An upright plate joins the starboard half of an underwater vehicle. Positions are x from mid-length, bow positive, and height above ground, in mm. On its inboard face it takes 12 mm plates with 3 mm tenons: the deck at height 220 (tenons at x −243, ±185; M5 at −243), the belly plate at 32 (tenons and M5 at −85, 45, 185) and cross members at ±58 (tenon at 182, M5 at 162 and 202). Outboard, wings meet it at 95 and 220 (tenon at 0, M5 at 0, ±215), and thrusters bolt on at (±148, 226) by four M3 on a 19 mm square. Two 76 mm water jets, 162 high, cross the inboard face at −130 and 148, heading outboard and toward midships at 40° to it. Plugs 15 mm thick pass at (0, 190) and 18 mm thick at (±75, 62). One person lifts 120 N at its top. Seawater; 50 a year.

The plate lives in seawater and gets knocked, so it is 12 mm HDPE: it floats, doesn't corrode and routes cleanly. Blind slots 3.2 mm deep take the tenons, which carry the shear across each sheet's thickness. Along the sheet the slots have play, and there the M5 screws hold by clamping. Their heads sink 3 mm, those of the wings from inboard and the rest from outboard.

The jets leave through two long windows, 86 mm high. A jet meets the plate at a slant, so it is 76 / sin 40° = 118 mm long there. The stern window must end at x −70, because the cross member's screw sits at −58 and less than 3 mm of flat face remains beside its head. The forward edge of that jet therefore brushes the plate.

A 70 x 30 mm hand slot leaves a 23 mm band above it, which 120 N bends with about 1 MPa. The outline is an oval with a rounded skid below, and its edges have a 4 mm radius so that nets slide off. Lead holes are 22 mm, so the plugs pass before grommets close them.

The part in CadQuery (millimetres):

```python
"""Starboard plate."""

import math
import cadquery as cq

CLEAR = {2: 2.4, 3: 3.4, 4: 4.5, 5: 5.5, 6: 6.6}
BOTH = (-1, 1)
CORNERS = [(sx, sy) for sx in BOTH for sy in BOTH]  # stern low, stern high, bow low, bow high
SHEET, EDGE_R, CORNER_R = 12, 4, 6
OVAL_Z = 166
INNER_OVAL, INNER_BOW, INNER_BOW_R = (312, 140), 230, 22
DECK_Z, LOWER_Z = 214, 89  # undersides
BELLY_Z = 26
BELLY_TOP = BELLY_Z + SHEET
SKID_Z, SKID_FROM, SKID_R = 18, -215, 40
HAND_SLOT, HAND_SLOT_Z = (70, 30), 268
JET_WINDOWS, JET_WINDOW_H, JET_WINDOW_Z = [(-232, -70), (72, 214)], 86, 162  # the horizontal thrusters blow through them
LEAD_HOLE, LAMP_LEAD_AT = 22, (0, 190)  # a plug passes before the split grommet goes in
SPARE_HOLE = 5
INNER_SPARE_AT = (-266, 145)
TENON_R = 3
MORTISE_DEPTH = 3.2
MORTISE_PLAY = 0.5
STUB_TENON, SHORT_TENON, LONG_TENON = 12, 24, 40
FRAME_HEAD = 10.5
FRAME_SINK = 3
WING_INNER_X = (-215, 0, 215)
DUCT_X = 148
HORN_SCREW_X = -243
DECK_TENON_X = (-185, 185)
BELLY_SCREW_X = (-85, 45, 185)
CROSS_X = 58
CROSS_SCREW_Z = (162, 202)
PAD_HOLES = 19
PAD_HEAD, PAD_SINK = 6.5, 2.5
UPRIGHT_Z = 226
BOX_PORT_Z = 24
UPRIGHT_SOCKET_X = 75


def grid(pitch, x=0, y=0):
    return [(x + sx * pitch[0] / 2, y + sy * pitch[1] / 2) for sx, sy in CORNERS]


def mortises(width, points, z=0, angle=0):
    """The blind slots that take tenons, about z so that they cut either face."""
    return (
        cq.Workplane("XY", origin=(0, 0, z))
        .pushPoints(points)
        .slot2D(width + 2 * TENON_R + SHEET, SHEET + MORTISE_PLAY, angle)
        .extrude(MORTISE_DEPTH, both=True)
    )


WING_LEVELS = (LOWER_Z + SHEET / 2, DECK_Z + SHEET / 2)
INBOARD_SCREWS = [(x, z) for z in WING_LEVELS for x in WING_INNER_X]
OUTBOARD_SCREWS = [*((x, BELLY_Z + SHEET / 2) for x in BELLY_SCREW_X), *((sx * CROSS_X, z) for sx in BOTH for z in CROSS_SCREW_Z)]
HORN_SCREW_AT, CROSS_TENON_Z = (HORN_SCREW_X, DECK_Z + SHEET / 2), sum(CROSS_SCREW_Z) / 2
LEAD_HOLES = [LAMP_LEAD_AT, *((sx * UPRIGHT_SOCKET_X, BELLY_TOP + BOX_PORT_Z) for sx in BOTH)]


def bow_round():
    """The angle at which the oval meets the bow's rounding, and the rounding itself."""
    a, b = INNER_OVAL
    x = INNER_BOW - INNER_BOW_R
    t = math.acos(INNER_BOW / a)
    for _ in range(30):  # the centre lies INNER_BOW_R inside both the oval and the bow
        t = math.acos(x / (a - INNER_BOW_R * b / math.hypot(b * math.cos(t), a * math.sin(t))))
    lean = math.atan2(a * math.sin(t), b * math.cos(t))  # of the oval's normal
    y = OVAL_Z + b * math.sin(t) - INNER_BOW_R * math.sin(lean)
    low, middle, high = (
        cq.Vector(x + INNER_BOW_R * math.cos(w), y + INNER_BOW_R * math.sin(w), 0) for w in (0, lean / 2, lean)
    )
    return math.degrees(t), cq.Edge.makeThreePointArc(low, middle, high)


def make_starboard_plate():
    """An inner plate; x along the vehicle, y up, z outboard."""
    a, b = INNER_OVAL
    start, bow = bow_round()
    end = 360 - math.degrees(math.acos(SKID_FROM / a))
    oval = cq.Edge.makeEllipse(a, b, pnt=cq.Vector(0, OVAL_Z, 0), angle1=start, angle2=end)
    stern, way = oval.endPoint(), oval.tangentAt(1)
    heel = stern + way * ((SKID_Z - stern.y) / way.y)
    toe = cq.Vector(INNER_BOW, SKID_Z, 0)
    rim = cq.Wire.assembleEdges(
        [
            oval,
            cq.Edge.makeLine(stern, heel),
            cq.Edge.makeLine(heel, toe),
            cq.Edge.makeLine(toe, bow.startPoint()),
            bow,
        ]
    )
    near = cq.selectors.NearestToPointSelector
    outline = (
        cq.Sketch()
        .face(rim)
        .vertices(near(heel.toTuple()) + near(toe.toTuple()))
        .fillet(SKID_R)
        .reset()
    )
    plate = cq.Workplane("XY").placeSketch(outline).extrude(SHEET)
    for aft, fore in JET_WINDOWS:
        plate = plate.cut(
            cq.Workplane("XY", origin=((aft + fore) / 2, JET_WINDOW_Z, 0))
            .slot2D(fore - aft, JET_WINDOW_H)
            .extrude(SHEET)
        )
    plate = plate.faces("|Z").edges().fillet(EDGE_R)

    hand_slot = (
        cq.Workplane("XY", origin=(0, HAND_SLOT_Z, 0))
        .rect(*HAND_SLOT)
        .extrude(SHEET)
        .edges("|Z")
        .fillet(CORNER_R - 1)
    )
    short_tenons = [
        *((x, DECK_Z + SHEET / 2) for x in DECK_TENON_X),
        HORN_SCREW_AT,
        *((x, BELLY_Z + SHEET / 2) for x in BELLY_SCREW_X),
    ]
    plate = (
        plate.cut(hand_slot)
        .cut(mortises(SHORT_TENON, short_tenons))
        .cut(mortises(STUB_TENON, [(sx * CROSS_X, CROSS_TENON_Z) for sx in BOTH], angle=90))
        .cut(mortises(LONG_TENON, [(0, z) for z in WING_LEVELS], z=SHEET))
    )

    # the inboard face looks along -z, so its local y points down
    inboard = cq.Workplane(cq.Plane(origin=(0, 0, 0), xDir=(1, 0, 0), normal=(0, 0, -1)))
    pad_screws = [p for sx in BOTH for p in grid((PAD_HOLES, PAD_HOLES), sx * DUCT_X, UPRIGHT_Z)]
    plate = (
        plate.copyWorkplane(inboard)
        .pushPoints([(x, -z) for x, z in INBOARD_SCREWS])
        .cboreHole(CLEAR[5], FRAME_HEAD, FRAME_SINK)
    )
    plate = (
        plate.copyWorkplane(inboard)
        .pushPoints([(x, -z) for x, z in pad_screws])
        .cboreHole(CLEAR[3], PAD_HEAD, PAD_SINK)
    )

    outboard = cq.Workplane("XY", origin=(0, 0, SHEET))
    plate = (
        plate.copyWorkplane(outboard)
        .pushPoints([*OUTBOARD_SCREWS, HORN_SCREW_AT])
        .cboreHole(CLEAR[5], FRAME_HEAD, FRAME_SINK)
    )
    plate = plate.copyWorkplane(outboard).pushPoints(LEAD_HOLES).hole(LEAD_HOLE)
    return plate.copyWorkplane(outboard).pushPoints([INNER_SPARE_AT]).hole(SPARE_HOLE)


result = make_starboard_plate()
```
